The driver takes 60 N m from the sprocket into a hub's first gear stage, and is itself part of two bearings. 50,000 a year; greased inside, wet outside.

Heights from the face towards the gears:
- Gear carrier: three 5 mm dowels and, between them, three 5 mm planet pins, all at radius 24.
- A sun's 26 mm hub turns in the bore, up to 2.7.
- Springs round the axle reach radius 13.3 between 4 and 21, and about 12 from there to 23.
- Outer balls: 30 x 4.76 on a 74.6 mm circle at 8.6, backed from the sprocket side, about 700 N.
- Inner balls: 20 x 3.5 on a 25.4 mm circle at 25, running inside the driver, backed from the gear side.
- Seal lip on a 40 mm land at 14.
- Pressed-on cover, 37.9 mm bore, from 16.
- Sprocket: shoulder at 22, 34.9 mm seat, three round lugs to radius 16.1, 3 thick, 2 mm wire snap ring, then a clipped chain guard.
- Seal 24 x 30 x 4, outer face at 31.5.

Two ball tracks and the sprocket's lugs want a hard surface on a tough body: 16MnCr5, forged, turned, milled, carburised and ground.

A 5 mm web joins the pins to the neck. If the dowels carry everything, each takes 60/(3 × 0.024) = 833 N. The space between neck and outer rim is dished out, which saves weight and can be forged in.

The outer track lies on the rim and the inner one in the bore. The outer one opens towards the gears and the inner one towards the sprocket end, so a wheel can reach each along the axis. The bore is 26.2 mm where the sun's hub runs, then widens to 28 mm over 18 mm, which leaves 0.7 mm round the springs.

The outside steps down towards the sprocket: 40 mm seal land, 38 mm cover seat, 34.9 mm sprocket seat. Each piece then slides over the smaller steps. The lug grooves run out at the end; apart from the chamfered mouth, 1.1 mm of wall is left between them and the seal's bore.

CAD program (CadQuery, mm):

```python
"""Driver."""

import cadquery as cq
from math import cos, pi, radians, sin, tan

RUN = 0.1
MODULE = 0.8
LARGE_SUN = 46
PINION = 14
PLANETS = 3
ORBIT_R = MODULE * (LARGE_SUN + PINION) / 2
HUB_R = 13
PIN_SLIP_D = 5.03
DOWEL_D = 5
DRIVER_Z = 21
RIGHT_BALLS = (4.76, 30, 39.7, 29.6)
DRIVER_BALLS = (3.5, 20, 14.5, 46)
CONFORMITY, TRACK_END = 0.53, 20  # the driver bearing's tracks stop this many degrees short of a quarter circle
RIGHT_SEAL = (12, 15)
MAIN_SEAL = (20, 23.5)
SEAL_W = 4
SPROCKET_R, SPROCKET_Z, SPROCKET_T, SNAP_WIRE, DRIVER_END_Z = 17.45, 43, 3, 2, 52.5
LUG_GROOVES, LUG_GROOVE_D, LUG_GROOVE_R = 3, 6.4, 16.1
GUARD_Z, GUARD_W, GUARD_R = 50.6, 0.9, 17.05  # the groove that a chain guard snaps into
CAP_SEAT_R = 19
CAP_SEAT_Z = 37
WEB_R = 31.5
WEB_Z = 26
RIM_Z = 33.6
RECESS_R, RECESS_Z, RECESS_L = 14, 24.5, 18  # clears the torsion springs, which their hooks draw off centre


def polar(r, angle, centre=(0, 0)):
    return centre[0] + r * cos(radians(angle)), centre[1] + r * sin(radians(angle))


def track(balls):
    """Radius of a ball track, and how far its walls stand from the balls' centres at 45 degrees of contact."""
    radius = CONFORMITY * balls[0]
    return radius, radius - (radius - balls[0] / 2) * sin(pi / 4)


def from_face(z, profile):
    """A profile given in the hub's z, measured from the piece's own face."""
    return [(r, height - z, *radius) for r, height, *radius in profile]


def short_track(wall, edge):
    """Corner and end of a track of the driver bearing, from the radius of its wall to that of its edge."""
    way = 1 if edge > wall else -1
    corner = DRIVER_BALLS[3] + way * (DRIVER_REACH - DRIVER_TRACK + DRIVER_TRACK * tan(radians(45 - TRACK_END / 2)))
    return [(wall, corner, DRIVER_TRACK), (edge, corner + (edge - wall) * tan(radians(TRACK_END)))]


RIGHT_TRACK, RIGHT_REACH = track(RIGHT_BALLS)
DRIVER_TRACK, DRIVER_REACH = track(DRIVER_BALLS)
BORE_R = HUB_R + RUN
DRIVER_CONE_R = RIGHT_BALLS[2] - 2 * RIGHT_REACH
DRIVER_RIM = from_face(DRIVER_Z, [(WEB_R, DRIVER_Z), (DRIVER_CONE_R, WEB_Z),
                                  (DRIVER_CONE_R, RIGHT_BALLS[3] + RIGHT_REACH, RIGHT_TRACK), (38, RIGHT_BALLS[3] + RIGHT_REACH), (38, RIM_Z)])
DRIVER_DISH = from_face(DRIVER_Z, [(32, RIM_Z), (31.2, WEB_Z, 3), (21.6, WEB_Z, 2.5), (20.9, RIM_Z + 0.3)])
DRIVER_LAND = from_face(DRIVER_Z, [(MAIN_SEAL[0], RIM_Z + 0.3), (MAIN_SEAL[0], CAP_SEAT_Z - 0.8), (CAP_SEAT_R + 0.4, CAP_SEAT_Z)])
DRIVER_NECK = from_face(DRIVER_Z, [(CAP_SEAT_R, CAP_SEAT_Z), (CAP_SEAT_R, SPROCKET_Z - 0.8), (CAP_SEAT_R - 0.3, SPROCKET_Z), (SPROCKET_R, SPROCKET_Z),
                                   (SPROCKET_R, DRIVER_END_Z - 0.5), (SPROCKET_R - 0.5, DRIVER_END_Z)])
DRIVER_MOUTH = from_face(DRIVER_Z, [(RIGHT_SEAL[1] + 0.3, DRIVER_END_Z), (RIGHT_SEAL[1], DRIVER_END_Z - 0.5), (RIGHT_SEAL[1], DRIVER_END_Z - SEAL_W)])
DRIVER_BORE = from_face(DRIVER_Z, [(DRIVER_BALLS[2], DRIVER_END_Z - SEAL_W), *short_track(DRIVER_BALLS[2], BORE_R), (BORE_R, DRIVER_Z)])


def outline(corners):
    """A face from corners, each rounded by its own radius."""
    points = [corner[:2] for corner in corners]
    face = cq.Sketch().polygon(points + points[:1])
    for x, y, *radius in corners:
        if radius:
            face = face.vertices(cq.selectors.NearestToPointSelector((x, y, 0))).fillet(radius[0]).reset()
    return face


def turned(profile):
    return cq.Workplane("XZ").placeSketch(outline(profile)).revolve(360, (0, 0, 0), (0, 1, 0))


PINS = [polar(ORBIT_R, 360 * k / PLANETS) for k in range(PLANETS)]
POSTS = [polar(ORBIT_R, 360 * (k + 0.5) / PLANETS) for k in range(PLANETS)]

driver = turned(DRIVER_RIM + DRIVER_DISH + DRIVER_LAND + DRIVER_NECK + DRIVER_MOUTH + DRIVER_BORE)

snap_groove = (
    cq.Workplane("XZ")
    .moveTo(SPROCKET_R, SPROCKET_Z + SPROCKET_T + SNAP_WIRE / 2 - DRIVER_Z)
    .circle(SNAP_WIRE / 2)
    .revolve(360, (0, 0, 0), (0, 1, 0))
)
guard_groove = (
    cq.Workplane("XY", origin=(0, 0, GUARD_Z - DRIVER_Z))
    .circle(SPROCKET_R)
    .circle(GUARD_R)
    .extrude(GUARD_W)
)
recess = cq.Workplane("XY", origin=(0, 0, RECESS_Z - DRIVER_Z)).circle(RECESS_R).extrude(RECESS_L)
lug_grooves = (
    cq.Workplane("XY", origin=(0, 0, SPROCKET_Z - DRIVER_Z))
    .polarArray(LUG_GROOVE_R + LUG_GROOVE_D / 2, 0, 360, LUG_GROOVES)
    .circle(LUG_GROOVE_D / 2)
    .extrude(DRIVER_END_Z - SPROCKET_Z)
)
pin_holes = cq.Workplane("XY").pushPoints(PINS).circle(PIN_SLIP_D / 2).extrude(DRIVER_END_Z - DRIVER_Z)
post_holes = cq.Workplane("XY").pushPoints(POSTS).circle(DOWEL_D / 2).extrude(DRIVER_END_Z - DRIVER_Z)

result = (
    driver.cut(snap_groove)
    .cut(guard_groove)
    .cut(recess)
    .cut(lug_grooves)
    .cut(pin_holes)
    .cut(post_holes)
)
```
